Base plate for a hand-set roller support that slides along a bed, 20 a year. Datum is its centre, u along the bed, v across. It runs between beams 680 mm apart on four size 20 guide blocks at u ±118, v ±300 (M5, 36 × 32 mm). A screw jack stands in the middle on a 90 × 170 mm foot, with M10 at ±20, ±72, and presses down with 10 kN. Its 30 mm screw, with a 36 mm stop collar at the lower end, and two 32 mm guide rods at u ±111 pass through. Walls 15.9 mm thick are welded on along v at u ±160. A rail clamp, 24 × 60 mm, hangs under it at (190, −300) on four M5, 15 mm apart. At each end of travel the plate must meet buffers at v ±315 before any block or the clamp does. A pin is driven down into a coupling at (−50, −105) and needs backing from below.

The jack's 10 kN has to cross from the middle to the two walls. Between them the plate spans 304 mm; allowing for the jack's 90 mm foot, that is about 650 N m. A strip 250 mm wide, less the 40 mm screw hole, gives 8,300 mm³ at 15.4 mm thickness, so 78 MPa in S235.

It is laser cut from 15.9 mm plate, 336 × 668 mm, which leaves 6 mm to each beam. The block seats are ground after welding, which would pull a finished face out of true.

Two ears carry the right edge out to u 213. The plate then stands 11 mm beyond the clamp on that side and 11 mm beyond the blocks on the other, so its edge always meets the buffers first.

Two windows, 230 × 125 mm, save 7 kg outside the loaded strip. A 36 mm notch runs from one of them to under the coupling, for an anvil.

CAD program (OpenSCAD, mm):

```openscad
// Support floor.

$fn = 96;
eps = 0.01;

G16 = 15.4;
SCREW = 5;
CLEAR = 5.5;

// HGH20CA
GUIDE_LENGTH = 77.5;
GUIDE_ACROSS = 32;
GUIDE_ALONG = 36;

SUPPORT_L = 336;
SUPPORT_W = 668;
SUPPORT_RAIL_Y = 300;
RIB_X = 118;
// clamping element for size 20 rails
CLAMP_AT = [190, -SUPPORT_RAIL_Y];
RAIL_CLAMP = [24, 60];
RAIL_CLAMP_SCREWS = [7.5, 7.5];
SUPPORT_OVERHANG = (SUPPORT_L - GUIDE_LENGTH) / 2 - RIB_X; // the floor stands out past its blocks, and its ears as far past the clamp
WHEEL_X = -50;
WORM_END = -90;
CROSS_PIN = 15;
ANVIL_W = 36;
ANVIL_Y = WORM_END - CROSS_PIN; // under the coupling's front pin
JACK_SCREWS = [20, 72];
ROD_X = 111;

CORNER = 3;
WINDOW = [230, 125];
WINDOW_Y = 125;
WINDOW_CORNER = 25;

module four(du, dv) {
    for (u = [-du, du], v = [-dv, dv])
        translate([u, v]) children();
}

module outline() {
    u = SUPPORT_L / 2;
    v = SUPPORT_W / 2;
    ear_u = CLAMP_AT[0] + RAIL_CLAMP[0] / 2 + SUPPORT_OVERHANG;
    ear_v = CLAMP_AT[1] + RAIL_CLAMP[1] / 2;
    offset(r = CORNER) offset(delta = -CORNER)
        polygon([
            [-u, -v], [ear_u, -v], [ear_u, ear_v], [u, ear_v],
            [u, -ear_v], [ear_u, -ear_v], [ear_u, v], [-u, v]
        ]);
}

module window() {
    offset(r = WINDOW_CORNER) offset(delta = -WINDOW_CORNER)
        translate([-WINDOW[0] / 2, WINDOW_Y]) square(WINDOW);
}

// an anvil backs the coupling through this notch
module anvil_notch() {
    translate([WHEEL_X, ANVIL_Y]) {
        translate([-ANVIL_W / 2, -2 * ANVIL_W]) square([ANVIL_W, 2 * ANVIL_W]);
        circle(d = ANVIL_W);
    }
}

module countersink(size, depth) {
    rim = 1.12 * size + 0.05;
    translate([0, 0, -depth - eps]) cylinder(d = CLEAR, h = depth + 2 * eps);
    translate([0, 0, -rim]) cylinder(r1 = 0, r2 = rim + eps, h = rim + eps);
}

difference() {
    translate([0, 0, -G16])
        linear_extrude(height = G16)
            difference() {
                outline();
                for (x = [-ROD_X, 0, ROD_X])
                    translate([x, 0]) circle(d = 40);
                window();
                mirror([0, 1]) window();
                anvil_notch();
                four(RIB_X, SUPPORT_RAIL_Y)
                    four(GUIDE_ALONG / 2, GUIDE_ACROSS / 2)
                        circle(d = CLEAR);
                four(JACK_SCREWS[0], JACK_SCREWS[1]) circle(d = 10);
            }
    translate(CLAMP_AT)
        four(RAIL_CLAMP_SCREWS[0], RAIL_CLAMP_SCREWS[1])
            countersink(SCREW, G16);
}
```
